The boom carries a welding head out over the work; 20 a year. Measure from its front end. The torch hangs 119 mm in front, with 20 kg allowed there. A rail pad, 770 × 140 mm, is welded on the side facing the column, from 298 to 1,068 mm. When the boom is fully out, the nearest guide block holds it at 834 mm. Plates close both ends, and a wire spool hangs behind the rear one. A motor 57 mm square reaches 122 mm in from the front, with its axis 17 mm off the boom's centre away from the pad and 41 mm below it. The torch's hose enters through the pad side with its plug on, which needs a clear way of 46 mm, then runs inside to the rear. A 4 mm feeder lead comes out on top at 87 mm. The head is raised and lowered, so weight counts.

Stiffness at the torch, little weight and room inside all point to a thin-walled box. I choose 6061-T6 tube, 114.3 × 158.75 × 4.76 mm, sawn to 1,071 mm so that it just outlasts the rail pad, and drilled in a jig.

Inside it measures 104.8 × 149.2 mm. The motor's far corner comes to 46 mm sideways and 69.5 mm down from the centre, so it clears the walls by about 6 and 5 mm.

Fully out, 196 N acts 954 mm from the nearest block. With 8.7 million mm⁴ the torch drops 0.09 mm. In steel the tube would weigh 21 kg, here 7.

The hose hole is 50 mm, which leaves 46 inside a grommet. It lies 151 mm from the front, so its edge starts just behind the motor and well before the pad. The feeder lead has a 9 mm hole in the top.

CAD program (OpenSCAD, mm):

```openscad
// Boom.

$fn = 96;
eps = 0.01;

T5 = 4.76;
T8 = 7.94;
T13 = 12.7;
G10 = 9.1;
GUIDE_15_HEIGHT = 28;  // HGH15CA
GUIDE_20_HEIGHT = 30;  // HGH20CA
COLUMN_X = -527;
COLUMN_W = 82.55;
PAD_X = COLUMN_X - COLUMN_W / 2 - G10;
CARRIAGE_FLOOR = 8;
CARRIAGE_W = GUIDE_20_HEIGHT + CARRIAGE_FLOOR;
BOOM_X = PAD_X - CARRIAGE_W - GUIDE_15_HEIGHT;
BOOM_W = 114.3;
BOOM_H = 158.75;
BOOM_WALL = 4.76;
BOOM_END = 1190;
BOOM_MID = BOOM_X - G10 - BOOM_W / 2;
WEAVE_X = -727;
WEAVER_T = 63;
DISC_AT = WEAVER_T + T5 + 10;
CLAMP_T = 20.5;
CLAMP_GAP = 1;
HEAD_Y = DISC_AT + T8 + CLAMP_T + CLAMP_GAP / 2;
BOOM_L = BOOM_END - HEAD_Y - T13;
BOOM_INLET = [270, 18];
FEEDER_LEAD = [7, 100];
BOOM_INLET_D = 50;
FEEDER_LEAD_D = 9;

// A frame that faces right: u back, v up.
module across(x, y, z) {
    translate([x, y, z]) rotate([90, 0, 90]) children();
}

module rounded_rectangle(width, height, r) {
    offset(r = r) square([width - 2 * r, height - 2 * r], center = true);
}

module box_section(width, height, wall) {
    difference() {
        rounded_rectangle(width, height, 2 * wall);
        rounded_rectangle(width - 2 * wall, height - 2 * wall, wall);
    }
}

module drill(d, depth) {
    translate([0, 0, -depth - eps]) cylinder(d = d, h = depth + 2 * eps);
}

difference() {
    rotate([-90, 0, 0])
        linear_extrude(height = BOOM_L)
            box_section(BOOM_W, BOOM_H, BOOM_WALL);

    across(BOOM_W / 2, BOOM_INLET[0] - HEAD_Y - T13, BOOM_INLET[1])
        drill(BOOM_INLET_D, BOOM_WALL);

    translate([WEAVE_X + FEEDER_LEAD[0] - BOOM_MID, FEEDER_LEAD[1] - T13, BOOM_H / 2])
        drill(FEEDER_LEAD_D, BOOM_WALL);
}
```
